- The repeating piece of a small robot's metal track: tread outside, running surface inside.
- Datum: front pin axis at x = 0, track centre at y = 0, z toward the ground.
- Pitch 13.3 mm when pulled. Pins are 1.8 mm in diameter and 51.5 long; one end is knurled to 2.04 mm over 3 mm, to grip one link while the next turns.
- Steel wheel rings roll inside the track, 2.2 mm from the pin line: road wheels at y = 3 to 12 each side, idlers at 3 to 17, rollers at 12 to 20. The 6 mm gap in the middle must steer the track; 6 mm of depth is free there.
- Two drive plates, 2 mm thick, run at y = ±17. Their teeth are 3.9 mm wide at the pin line and reach 1.4 beyond it.
- Links fold 30° inward on the sprocket, and some way outward over bumps.
- Loads: 58 N pull; 70 N from one wheel.
- Gravel and wet grass.
- 97,200 a year.

So many pieces with a tread, a guide and hinge eyes call for a die, and zinc fills thin ribs well. I part the die in the plane of the pins, so both halves pull straight and no slides are needed.

Inside is a solid face for the wheels, with a central horn 4.6 mm wide and 5 high that runs in the 6 mm gap. Two windows at y = ±17, 5.1 by 4.6 mm, take the teeth and flare 15° inward to lead them in. Outside, a raised pad and two swept ribs grip the ground. A small cored hole thins the metal at the horn's root.

The eyes are 4.2 mm in diameter and interleave with 0.3 mm gaps. The rear ones total about 15 mm of width, so 58 N gives under 2 MPa. A 1.95 mm hole 52 mm long would make a drill wander. The middle of the front hinge is therefore cast as an open groove, and drills enter from both sides for 15.5 mm at most. Black paint finishes the link.

CAD program (FreeCAD, mm):

```python
"""Track link."""

import math
import FreeCAD as App
import Part
from FreeCAD import Vector

PITCH = 13.3  # from pin to pin in a track that is pulled straight
TRACK_W = 52
PAD_H = 3.2  # pin line to tread
TREAD_IN = 2.2  # pin line to the solid face that the wheels run on
EYE_D = 4.2
EYE_ROOM = 2.4  # pin to the body of the next link
EYE_GAP = 0.3
KNUCKLE_Y, INNER_EYE_Y, FRONT_EYE_Y = 10.5, 14.3, 21.7  # where each ends
WEB_H, RIB_H, RIB_W, TIP_IN = 0.2, 1.4, 1.2, 1.2
WINDOW_L, WINDOW_W, WINDOW_Y = 5.1, 4.6, 17  # for the sprocket's teeth
WINDOW_FLARE = 15  # opens inward from the pin line: it leads the teeth in, and they push level with the pins
HORN_L, HORN_W, HORN_H = 6.4, 4.6, 5
DIMPLE_D, DIMPLE_X, DIMPLE_DEPTH = 2.4, 7.4, 5
DRAFT = 3  # for the die
PIN_D = 1.8
PIN_HOLE = 1.95
PIN_PLAY = (PIN_HOLE - PIN_D) / 2
LINK_L = PITCH - PIN_PLAY  # from eye to eye: the pull draws each front eye against its pin

Y_AXIS, Z_AXIS = Vector(0, 1, 0), Vector(0, 0, 1)


def prism(points, direction):
    """A closed polygon, extruded."""
    return Part.Face(Part.makePolygon([*points, points[0]])).extrude(direction)


def drafted(outline, z, height, rounded=True):
    """An anticlockwise outline that draws in by the draft; its inside corners can round off into cones."""
    inset = abs(height) * math.tan(math.radians(DRAFT))
    rise = Vector(0, 0, height)
    corners = [Vector(x, y, z) for x, y in outline]
    following = corners[1:] + corners[:1]
    normals = [Z_AXIS.cross((b - a).normalize()) for a, b in zip(corners, following)]
    faces = [Part.Face(Part.makePolygon([*corners, corners[0]]))]
    starts, ends, arcs = [], [], []
    for i, corner in enumerate(corners):
        before, after = normals[i - 1], normals[i]
        if rounded and before.cross(after).z < -1e-9:
            end = corner + rise + before * inset
            start = corner + rise + after * inset
            middle = corner + rise + (before + after).normalize() * inset
            turn = math.degrees(before.getAngle(after))
            faces.extend(Part.makeLine(corner, start).revolve(corner, Z_AXIS, turn).Faces)
            arcs.append([Part.Arc(end, middle, start).toShape()])
        else:
            start = end = corner + rise + (before + after) * (inset / (1 + before.dot(after)))
            arcs.append([])
        starts.append(start)
        ends.append(end)
    rim = []
    for i, corner in enumerate(corners):
        end = ends[(i + 1) % len(corners)]
        faces.append(Part.Face(Part.makePolygon([corner, following[i], end, starts[i], corner])))
        rim += [*arcs[i], Part.makeLine(starts[i], end)]
    faces.append(Part.Face(Part.Wire(rim)))
    shell = Part.makeShell(faces)
    shell.sewShape()
    return Part.makeSolid(shell)


def rounded_rectangle(centre, length, width, radius):
    x, y = length / 2 - radius, width / 2 - radius
    arcs = [
        Part.makeCircle(radius, centre + Vector(dx, dy, 0), Z_AXIS, angle, angle + 90)
        for dx, dy, angle in ((x, y, 0), (-x, y, 90), (-x, -y, 180), (x, -y, 270))
    ]
    edges = []
    for arc, following in zip(arcs, arcs[1:] + arcs[:1]):
        edges += [arc, Part.makeLine(arc.Vertexes[-1].Point, following.Vertexes[0].Point)]
    return Part.Wire(edges)


def flared(centre, length, width, radius, height, flare):
    """A rounded rectangle that widens by the flare angle over its height."""
    grow = abs(height) * math.tan(math.radians(flare))
    return Part.makeLoft([
        rounded_rectangle(centre, length, width, radius),
        rounded_rectangle(centre + Vector(0, 0, height), length + 2 * grow, width + 2 * grow, radius + grow),
    ], True, True)


def link_groove():
    """What the inner die half takes out of a link: the pin's groove in the middle knuckle."""
    r, depth = PIN_HOLE / 2 + 0.05, TREAD_IN + 1
    flare = r + depth * math.tan(math.radians(DRAFT))
    y = -KNUCKLE_Y
    points = [(-r, 0), (-r - 0.06, -1), (-EYE_D, -1), (-EYE_D, -depth), (flare, -depth), (r, 0)]
    top = Part.Arc(Vector(r, y, 0), Vector(0, y, r), Vector(-r, y, 0)).toShape()
    sides = Part.makePolygon([Vector(x, y, z) for x, z in points])
    return Part.Face(Part.Wire([top, *sides.Edges])).extrude(Vector(0, 2 * KNUCKLE_Y, 0))


def link_dimple():
    """The pin in the outer die half that cores the horn's root."""
    return Part.makeCone(DIMPLE_D / 2 - 0.4, DIMPLE_D / 2, DIMPLE_DEPTH, Vector(DIMPLE_X, 0, PAD_H - DIMPLE_DEPTH))


def link_casting():
    front, rear, edge, r = EYE_ROOM, LINK_L - EYE_ROOM, TRACK_W / 2, EYE_D / 2
    inner_eye, front_eye, outer_eye = KNUCKLE_Y + EYE_GAP, INNER_EYE_Y + EYE_GAP, FRONT_EYE_Y + EYE_GAP
    fore, aft = -r - 1, LINK_L + r + 1
    outline = [
        (rear, inner_eye), (aft, inner_eye), (aft, INNER_EYE_Y), (rear, INNER_EYE_Y), (rear, outer_eye), (aft, outer_eye), (aft, edge), (LINK_L - 1.8, edge),
        (front, FRONT_EYE_Y), (fore, FRONT_EYE_Y), (fore, front_eye), (front, front_eye), (front, KNUCKLE_Y), (fore, KNUCKLE_Y),
    ]
    pad = [(rear - 0.1, 8.6), (8.6, 9), (0.6, 20.8), (-0.9, 19.8), (front + 0.1, front_eye + 0.2)]
    recesses = [
        [(rear - RIB_W, 10), (rear - RIB_W, FRONT_EYE_Y - 1.4), (front, FRONT_EYE_Y - 1.4), (front, 17.4), (7.4, 10)],
        [(rear - 0.6, FRONT_EYE_Y - 0.2), (rear - 0.6, edge - 1.9), (4.8, FRONT_EYE_Y - 0.2)],
    ]

    def both_sides(half):
        return [*half, *[(x, -y) for x, y in half[::-1]]]

    parting = both_sides(outline)
    plan = drafted(parting, 0, PAD_H).fuse(drafted(parting, 0, -TREAD_IN, rounded=False))

    # the body, which the wheels run on
    side = [(0, 0), (0, 0.3 - r), (front, -TREAD_IN), (rear, -TREAD_IN), (LINK_L, 0.3 - r), (LINK_L, 0)]
    link = prism([Vector(x, -TRACK_W, z) for x, z in side], Vector(0, 2 * TRACK_W, 0))
    section = [(-FRONT_EYE_Y, 0), (FRONT_EYE_Y, 0), (FRONT_EYE_Y - 0.6, -TREAD_IN), (0.6 - FRONT_EYE_Y, -TREAD_IN)]
    link = link.common(prism([Vector(0, y, z) for y, z in section], Vector(LINK_L, 0, 0)))

    # the eyes, and the web between them
    eyes = [Part.makeCylinder(r, 2 * TRACK_W, Vector(x, -TRACK_W, 0), Y_AXIS) for x in (0, LINK_L)]
    web = Part.makeBox(LINK_L, 2 * TRACK_W, RIB_H + TIP_IN, Vector(0, -TRACK_W, -TIP_IN))
    link = link.multiFuse([web, *eyes]).removeSplitter()
    link = link.common(plan)
    for recess in recesses:
        pocket = drafted(recess, RIB_H + 1, WEB_H - RIB_H - 1)
        link = link.cut(pocket).cut(pocket.mirror(Vector(0, 0, 0), Y_AXIS))

    # the pad and its swept ribs
    link = link.fuse(drafted(both_sides(pad), WEB_H, PAD_H - WEB_H)).removeSplitter()
    slope = [(11, PAD_H), (edge, r + 0.1), (edge, PAD_H + 1), (11, PAD_H + 1)]
    for s in (1, -1):
        link = link.cut(prism([Vector(-LINK_L, s * y, z) for y, z in slope], Vector(2 * LINK_L, 0, 0)))

    horn = flared(Vector(LINK_L / 2, 0, -TREAD_IN), HORN_L, HORN_W, 1.5, -HORN_H, -12)
    link = link.fuse(horn).removeSplitter()
    for height, flare in ((PAD_H + 1, DRAFT / 2), (-TREAD_IN - 1, WINDOW_FLARE)):
        for y in (-WINDOW_Y, WINDOW_Y):
            link = link.cut(flared(Vector(LINK_L / 2, y, 0), WINDOW_L, WINDOW_W, 0.5, height, flare))
    return link.cut(link_dimple()).cut(link_groove())


link = link_casting()
for x in (0, LINK_L):
    link = link.cut(Part.makeCylinder(PIN_HOLE / 2, 2 * TRACK_W, Vector(x, -TRACK_W, 0), Y_AXIS))

result = link.removeSplitter()
Part.show(result)
```
